We need 4,800 a year of a small distance piece for the wheels of a tracked robot.

Each wheel turns on a 698 ball bearing (8 x 19 x 6, inner ring 11.5 mm outside) on a fixed axle of 7.98 mm. Measured from the frame plate's face, the bearing's near side must stand at 6.2 mm. An M5 screw in the axle's end clamps bearing, distance piece and plate together with up to 5 kN. The plate's axle hole may be as large as 8.3 mm.

The wheel turns round the piece, with a 16 mm bore at its narrowest. The outer ring and its seal must stay free. It works in wet grit.

At 4,800 a year a plain ring that drops off a bar lathe is the right shape, so I turn, drill and part it off free-cutting steel, then face it to 6.2 mm. That length is the one size that matters, because it places the wheel.

The outside is 11 mm. It supports nearly the whole inner ring but stays inside its 11.5 mm, so it can't rub on the seal, and it leaves 2.5 mm all round to the turning wheel. The bore is 8.2 mm and slips over the axle without having to locate anything.

That leaves 42 mm² of section. Under 5 kN it carries about 120 MPa, which this steel takes without shortening. Zinc plating guards it against the wet.

The model, in CadQuery:

```python
"""Wheel spacer."""

import cadquery as cq

BEARINGS = {"684": (4, 9, 4, 5.6), "698": (8, 19, 6, 11.5), "608": (8, 22, 7, 12.5),  # bore, outside, width, inner ring
            "6801": (12, 21, 5, 14.9), "6802": (15, 24, 5, 17.9), "6814": (70, 90, 10, 78)}
WHEEL_W = 12
LIP_H = 0.8
PLATE_T = 8
PLATE_GAP = 18
PLATE_FACE = PLATE_GAP / 2 + PLATE_T  # from the middle of the track
WHEEL_FACE = PLATE_FACE + 1 + WHEEL_W
WHEEL_BEARING_AT = WHEEL_FACE - LIP_H - BEARINGS["698"][2]
AXLE_D = BEARINGS["698"][0]
SPACER_BORE = AXLE_D + 0.2

d = 11
bore = SPACER_BORE
length = WHEEL_BEARING_AT - PLATE_FACE

result = cq.Workplane("XY").circle(d / 2).circle(bore / 2).extrude(length)
```
